- Job: stop a strapped battery from sliding on the top plate of a small quadcopter.
- Datum: x to the nose, y to the left, origin over the middle of the flight boards; z = 0 is the plate's top face.
- Battery: 77 x 35 mm underside, centred at x = -18.
- Plate: flat, about 45 mm wide, from x = -80 to 72.
- Screw heads on the plate: 5.7 mm across and 1.65 mm high, at (-76.3, ±16.1), (-29.3, ±15.2), (30.5, ±12.1) and (67.5, ±13.3). The battery must not rest on them.
- Plate openings under the battery: three a side, at x = -63 to -38, -21 to 9 and 10 to 26, and one in the middle at x = -39 to -17. Keep them open.
- Load: battery and action camera, 380 g, pressing with up to 34 N at full thrust.
- Outdoors, with dust and grass.
- 400 a year.

Grip and a level bed are the whole task, so this is a flat piece of rubber, die-cut and glued to the plate. One stroke cuts the outline and all the openings.

The thickness comes from the screw heads. Two of them lie under the battery and stand 1.65 mm high. At 2.5 mm the pad holds the battery 0.85 mm above them, which leaves room for the rubber to compress.

The outline is about 105 mm long and 45 mm wide, longer than the battery, so the pilot can shift the pack to trim the balance. It is notched round the middle pair of heads and narrows to a point between the pair at x = 30.5, well short of the pair in the nose. It ends ahead of the tail pair. This lets all the screws be undone with the pad in place. The edge just ahead of the middle heads lies at x = -25.4, and the edge just behind the pair at x = 30.5 lies at x = 26.6, which leaves about 1 mm at each head. At x = -26.3 and x = 27.3 they would clear the heads by only 0.15 mm and 0.35 mm. Die-cut rubber glued by hand strays further than that, and could lie against the heads or over them.

The openings repeat those of the plate, three on each side and a diamond in the middle. This saves weight where there is no metal to glue it to.

The model, in CadQuery:

```python
"""Battery pad."""

import math
import cadquery as cq

PAD_T = 2.5
PAD = [(-65.6, 0, 3), (-70, 5.3, 3.5), (-67, 10.3, 3), (-67, 15.5, 4), (-35, 15.5, 6), (-30.8, 9.3, 2.2), (-25.4, 9.3, 2.8), (-25.4, 17, 1.5), (-21.5, 19, 6), (-14.7, 22.7, 4), (-6, 19.3, 20), (7, 18.6, 30),
       (16.3, 20.4, 5), (20.5, 18.8, 5), (24.7, 18.2, 4), (26.6, 13.5, 6), (26.6, 9.6, 3), (36.2, 0, 2.5)]      # at least 1 mm clear of the screw heads
SIDE_WINDOWS = [[(-64.7, 9.3, 1.1), (-58.3, 4.3, 2), (-45.5, 4.3, 3), (-34.8, 9.3, 0.8)],
                [(-22, 10.8, 1.5), (-12.5, 4.2, 3), (0.3, 4.2, 3), (10.8, 12.3, 0.8), (1, 12.3, 30), (-8, 13.1, 15), (-14.7, 16, 1)],
                [(8, 4, 0.8), (27.5, 4, 0.8), (23.2, 8, 4), (21.3, 12.5, 1.5)]]
DIAMOND = [(-41.6, 0, 1.3), (-25, 5.6, 2), (-16.3, 0, 1.3)]


def outline(corners):
    """A closed outline through (x, y, radius) corners, each rounded by its own radius."""
    path = None
    for before, here, after in zip(corners[-1:] + corners[:-1], corners, corners[1:] + corners[:1]):
        p, r = cq.Vector(*here[:2]), here[2]
        a, b = (cq.Vector(*before[:2]) - p).normalized(), (cq.Vector(*after[:2]) - p).normalized()
        half = a.getAngle(b) / 2
        start = p + a * (r / math.tan(half))
        middle = p + (a + b).normalized() * (r / math.sin(half) - r)
        end = p + b * (r / math.tan(half))
        if path is None:
            path = cq.Workplane("XY").moveTo(start.x, start.y)
        else:
            path = path.lineTo(start.x, start.y)
        path = path.threePointArc((middle.x, middle.y), (end.x, end.y))
    return path.close()


def flipped(corners):
    return [(x, -y, r) for x, y, r in corners]


def whole(half):
    """The full outline from its left half."""
    return outline(half + [c for c in flipped(half)[::-1] if c[1]])


pad = whole(PAD).extrude(PAD_T)
for window in SIDE_WINDOWS:
    for corners in (window, flipped(window)):
        pad = pad.cut(outline(corners).extrude(PAD_T))
pad = pad.cut(whole(DIAMOND).extrude(PAD_T))

result = pad
```
